At each end of its swing, a vehicle's front axle meets a rubber buffer, and this part holds that buffer out from a steel bulkhead. The buffer is 30 mm across with an M8 stud 10 mm long; its axis lies 20 mm from the bulkhead and 195 mm sideways from the swing's centre, measured along the stopped axle, which leans 9 degrees, and a steel stop block 10 mm wide stands beside it, from 161 to 171 mm out. The axle box passes 40 mm from the bulkhead, the buffer can push with 2.5 kN, mud and water reach everything, and 80 are needed a year.

This is a short cantilever with a thread in it. I cut it from 10 mm S235 plate, 36 x 52 mm, and weld its 52 mm edge to the bulkhead. Bare S235 would rust in mud and water, so it is painted after welding, with the thread masked. At 36 mm long it backs the whole buffer, which reaches 35 mm out, and still clears the axle box by 4 mm.

Set at the same 9 degrees, the plate spans from 160 to 212 mm out, so it covers the stop block as well as the buffer. The M8 hole is tapped right through, and the 10 mm thickness takes the full stud without a nut on the far side.

At the weld, 2.5 kN × 20 mm gives 50 Nm. On a section of 52 x 10 mm that is 58 MPa, about a quarter of the steel's yield.

The part in FreeCAD (millimetres):

```python
"""Buffer lug. The origin is the middle of the plate, 186 mm out from the swing's centre; +y points outward, and the edge at +x is welded to the bulkhead."""

import FreeCAD as App
import Part
from FreeCAD import Vector

THICK = 10
HULL_X0 = -100
BOX_X1 = -140
BUFFER_Y = 195
BUFFER_X = (BOX_X1 + HULL_X0) / 2
LUG_L = 36
LUG_Y0 = 160
LUG_Y1 = 212

width = LUG_Y1 - LUG_Y0
lug = Part.makeBox(LUG_L, width, THICK, Vector(-LUG_L / 2, -width / 2, -THICK / 2))
hole = Part.makeCylinder(
    8 / 2,
    THICK,
    Vector(BUFFER_X - HULL_X0 + LUG_L / 2, BUFFER_Y - (LUG_Y0 + LUG_Y1) / 2, -THICK / 2),
)
lug = lug.cut(hole)

result = lug
Part.show(result)
```
